- Keeps water out between a plug and its socket, IP67, -40 to 60 °C.
- Datum: the floor of the plug's well, from which a round nose stands forward.
- Nose: 12.6 mm across at the floor, 12.4 mm at 8 mm out.
- Socket: slides over the nose until its mouth meets the floor. Its bore is 14.2 mm, flared over the last millimetre to 15.4 at the mouth. 8.2 mm from the mouth it narrows to guide the nose.
- The floor is 1.5 mm thick, with two holes of 2.3 x 1.1 mm, 14.3 mm apart across the axis and open behind.
- The plug is pushed on by hand, so drag must be low. When it is pulled off, the seal must stay on the nose.
- It should be replaceable without tools. Make 50,000 a year.

The gap between nose and bore is only 0.9 mm, and a plain sleeve that filled it would drag along its whole length. I make a sleeve 0.65 mm thick with two rounded ribs, 1.2 mm from bore to crest. Only the ribs touch: (1.2 - 0.9) / 1.2 = 25% squeeze. They sit 4.6 and 6.8 mm from the floor, well inside the bore's smooth part.

The bore is 12.1 mm, so the sleeve is stretched on the nose and seals there too.

Friction in the socket would strip it off the nose as the plug leaves. Two tags on its foot, 2.2 mm wide and 0.8 thick, therefore go through the floor. Behind it they widen to 3.2 mm barbs, with pointed ends to start them in the holes.

It is compression moulded in silicone, which stays soft in the cold. The parting is at the foot, clear of the ribs, and ribs and barbs strip out of the steel.

The model, in build123d:

```python
"""Nose seal. x runs backward along the nose's axis: the well's floor is at x = WELL_L, and the floor's rear face at CORE_X."""

from build123d import *

CORE_X = 9.5
WELL_L = 8
NOSE_D = 12.4
NOSE_RIB, NOSE_WEB, STRETCH = 1.2, 0.65, 0.15  # walls of the nose seal, whose ribs are squeezed by a quarter
TAG_R, TAG_W, TAG_T = 6.6, 2.2, 0.8  # its two barbed tags go through the well's floor

bore = NOSE_D / 2 - STRETCH
web, foot, neck = bore + NOSE_WEB, TAG_R + TAG_T, TAG_W / 2
tag = [(WELL_L, neck), (CORE_X + 0.1, neck), (CORE_X + 0.1, neck + 0.5), (CORE_X + 0.5, neck + 0.5), (CORE_X + 1.8, neck - 0.3)]
with BuildPart() as seal:
    with BuildSketch():
        Polygon((0.3, bore), (WELL_L - 0.5, bore), (WELL_L, bore + 0.3), (WELL_L, foot + 0.1), (WELL_L - 0.2, foot + 0.1),
                (WELL_L - 1, web), (0.3, web), align=None)
        with Locations((1.2, web), (3.4, web)):
            Ellipse(0.7, NOSE_RIB - NOSE_WEB)
    revolve(axis=Axis.X)
    with BuildSketch(Plane.XY.offset(TAG_R), Plane.XY.offset(-foot)):
        Polygon(*[(x, -y) for x, y in tag], *reversed(tag), align=None)
    extrude(amount=TAG_T)

result = seal.part
```
